Close the service opening under the elbow of a robot's arm. Nothing loads the cover, but hands touch it, and a finger must not get in (IP20).

Measure from the elbow axis, with +x towards the arm's free end. The opening is round, 57 mm in radius. Around it the arm has a flat milled land. Its outer edge is an arc of 69 mm radius about the axis, continued by straight sides at y ±69 back to x −90. M4 threads are at (−77, ±63), (4, ±63) and (63, 0).

A grease gun has to reach a nipple inside without the cover coming off. It passes at (43, 0), where a standard 10 mm rubber plug closes the way. The robot works indoors and is painted ivory. 400 covers a year.

The land is flat and nothing presses on the cover, so a plain sheet without bends is enough: 2 mm DC01, laser-cut. It is tumbled to break the edges that hands meet, then powder coated ivory.

The outline follows the arm at 68 mm radius. That is about 1 mm inside the land's edge, so small errors of the casting don't leave the sheet standing out. It overlaps the opening by 11 mm, and the screws at 63 mm sit near the middle of that ring. The straight end lies at x −85, with its corners rounded to 4 mm.

Five 4.5 mm holes take the M4 screws with a quarter of a millimetre of play all round. A 10 mm hole at (43, 0) takes the plug. All holes are cut with the outline, so the blank needs no drilling.

The model, in FreeCAD:

```python
"""Bottom lid. Here x counts from the arm's shoulder axis; the elbow axis lies at x = 325."""

import FreeCAD as App
import Part
from FreeCAD import Vector

ARM_1 = 325
SHEET = 2
CLEAR = {3: 3.4, 4: 4.5, 5: 5.5, 6: 6.6, 8: 9}


def paired(*points):
    """Each point and its mirror image across the X axis."""
    return [(x, side * y) for x, y in points for side in (1, -1)]


def pierced(plate, *rounds):
    """A flat plate with groups of round holes (places, diameter)."""
    holes = [
        Part.makeCylinder(d / 2, SHEET + 2, Vector(x, y, -1))
        for places, d in rounds
        for x, y in places
    ]
    return plate.cut(holes)


LID_R = 68
BELLY_SCREWS = [*paired((248, 63), (ARM_1 + 4, 63)), (ARM_1 + 63, 0)]
BELLY_FROM = 240
GREASE_PLUG = (ARM_1 + 43, 0)
GREASE_D = 10


def bottom_lid():
    sides = Part.makePolygon([
        Vector(ARM_1, LID_R, 0),
        Vector(BELLY_FROM, LID_R, 0),
        Vector(BELLY_FROM, -LID_R, 0),
        Vector(ARM_1, -LID_R, 0),
    ])
    end = Part.Arc(
        Vector(ARM_1, -LID_R, 0),
        Vector(ARM_1 + LID_R, 0, 0),
        Vector(ARM_1, LID_R, 0),
    ).toShape()
    lid = Part.Face(Part.Wire(sides.Edges + [end])).extrude(Vector(0, 0, SHEET))
    corners = [
        e for e in lid.Edges
        if abs(e.CenterOfMass.x - BELLY_FROM) < 0.001
        and abs(e.CenterOfMass.z - SHEET / 2) < 0.001
    ]
    lid = lid.makeFillet(4, corners)
    return pierced(lid, (BELLY_SCREWS, CLEAR[4]), ([GREASE_PLUG], GREASE_D))


result = bottom_lid()
Part.show(result)
```
